Three hydrophones listen for a sound source from low down on an underwater robot's side plates. Each needs a small mount.

- Hydrophone: 18 mm across, 38 high, 26 g. It stands upright on an M6 stud 12 long, and its lead leaves at the top.
- Side plate: 10 thick and upright, with a single 4.5 mm hole. An M4 x 20 screw comes through it from the other side.
- The hydrophone must stand clear of the plate by at least 5 mm.
- The plate's hole can lie as little as 11 mm above the floor, and the mount must not touch the ground.
- The lead must not be twisted in fitting.
- Load: a knock of 20 N at the hydrophone's top.
- Pool and sea water. Six a year.

Twisting the lead is the trap here, because the hydrophone has a threaded stud. So the mount is made small and loose: it is turned onto the hydrophone first, and then screwed to the plate.

It is a block of polypropylene, 12 thick to take the whole M6 stud. The stud's axis stands 18 from the plate, which leaves 9 mm beside the hydrophone. With the screws at mid-thickness, the underside lies 6 below the plate's hole, so it keeps 5 mm from the floor.

Two M4 threads enter the flat foot, 11 deep for 10 mm of screw; the middle one ends just short of the stud's hole. An outward knock of 20 N acts 50 mm above the foot's lower edge, and the screws hold 6 mm above it. That pulls 167 N, or 1.3 MPa over the thread if the middle screw takes it all. One screw alone would let a sideways knock turn the mount; the foot, 26 wide, would resist that only by friction. 20 N at 44 mm above the screw turns with 880 N mm. At a friction of 0.3 and a mean arm of 7.5 mm, that would take 390 N of clamping, or 13 MPa under a button head 7.6 across, and polypropylene creeps away from that. So a second M4 x 20 screw sits 9 beside the first. The two take the turning as 98 N across each, on average 2.4 MPa against the side of the thread, which polypropylene bears. Even with the clamping gone, the mount turns only about 3 degrees before both screws bear in their 4.5 mm holes. The side plate's designer is asked for the second of these holes, 9 beside the first and level with it. The block fits either way up, so that hole can lie on either side. The block is routed from sheet, with its outer end rounded.

The part in CadQuery (millimetres):

```python
"""Hydrophone holder."""

import cadquery as cq

PITCH = {4: 0.7}
HOLDER_R = 13
HOLDER_T = 12
HOLDER_REACH = 18
HOLDER_SCREW_X = 9  # a second screw, this far beside the first, keeps the holder from turning


def tapped(body, m, depth, places):
    """A blind thread, with three pitches of its core hole beyond it."""
    return (
        body.pushPoints(places).hole(m, depth)
        .pushPoints(places).hole(m - PITCH[m], depth + 3 * PITCH[m])
    )


holder = (
    cq.Workplane("XY", origin=(0, -HOLDER_REACH, 0))
    .box(2 * HOLDER_R, HOLDER_REACH + HOLDER_R, HOLDER_T, centered=(True, False, False))
    .edges("|Z").edges("<Y").fillet(1)
    .edges("|Z").edges(">Y").fillet(HOLDER_R - 0.5)
    .copyWorkplane(cq.Workplane("XY", origin=(0, 0, HOLDER_T)))
    .pushPoints([(0, 0)])
    .hole(6)
    .copyWorkplane(cq.Workplane("XZ", origin=(0, -HOLDER_REACH, HOLDER_T / 2)))
)

result = tapped(holder, 4, 11, [(0, 0), (HOLDER_SCREW_X, 0)])
```
